A ride-on carrier needs a side plate, left and right, that joins its engine platform, rear step and tail wheel to the chassis. That makes 60 a year.

Datum: the step's 12 mm pivot bolt.

- Chassis plate, against the outer face, with 11 mm holes (forward, up): 462, 53; 245, 40; 180, 40; 180, 2.
- Engine platform: underside 71 up, from 490 to 95 forward.
- Tail wheel's 12 mm bolt: 25 forward, 122 down.
- Two 16 mm cross bars that stop the step: 60 forward, 24 up; and 24 behind, 45 down.
- Keep clear of a 20 mm gearbox spacer at 335 forward, 25 up.

A rider puts 1,000 N on the step, up to 225 mm behind the pivot, shared by both plates. A tail wheel takes about 600 N on a ramp. Expect spray and acid dust.

Everything here lies in one plane, so a flat 6 mm plate of S235 does it: laser-cut, welded under the platform and coated with it.

The rider's weight is worst at the rear chassis bolts, 405 mm ahead of the step's edge. Half of 1,000 N gives 202 N m. The plate is 89 mm deep there; less its two bolt holes, that makes 30 MPa, or 60 MPa if one plate takes it all.

Forward of that the plate narrows to a strip under the platform. Its lower edge is 38 mm above the datum, which clears the spacer by 3 mm. At the rear a leg reaches down to the tail wheel's bolt.

Both pivots have 12.2 mm holes. The stop bars end inside 16.3 mm holes and are welded there, which also ties the two plates together. Outside corners and notches are rounded to 10 mm.

The model, in CadQuery:

```python
"""Cheek: the side plate, seen from the left. X points backwards and Y up; the step's pivot bolt, the brief's datum, is at (1320, 198)."""

import cadquery as cq

CLEAR = {6: 6.6, 8: 9, 10: 11, 12: 13.5, 16: 17.5}  # ISO 273 medium
CHASSIS_T = 6
PLATFORM_Z = 269
PLATFORM_Y = 830
CHEEK_BOLTS = [(858, 251), (1075, 238), (1140, 238), (1140, 200)]
TAIL = (1295, 76)
STEP_PIVOT = (1320, 198)
STEP_ARM_H = 32
STEP_STOP_D = 16
STEP_Z = STEP_PIVOT[1] + STEP_ARM_H / 2
STEP_STOPS = [(STEP_PIVOT[0] - 60, STEP_Z + STEP_STOP_D / 2), (STEP_PIVOT[0] + (STEP_ARM_H + STEP_STOP_D) / 2, STEP_PIVOT[1] - 45)]

cheek = (
    cq.Workplane("XY")
    .polyline([(PLATFORM_Y + 6, PLATFORM_Z), (PLATFORM_Y + 6, 236), (1020, 236), (1062, 180), (1235, 180), (TAIL[0] - 22, TAIL[1] - 18), (TAIL[0] + 22, TAIL[1] - 18), (1340, 135),
               (1365, 135), (1365, 185), (1300, 250), (1225, PLATFORM_Z)])
    .close()
    .extrude(CHASSIS_T)
    .edges("|Z")
    .fillet(10)
    .faces(">Z")
    .workplane(origin=(0, 0, 0))
    .pushPoints(CHEEK_BOLTS)
    .hole(CLEAR[10])
    .pushPoints([STEP_PIVOT, TAIL])
    .hole(12.2)
    .pushPoints(STEP_STOPS)
    .hole(STEP_STOP_D + 0.3)
)

result = cheek
```
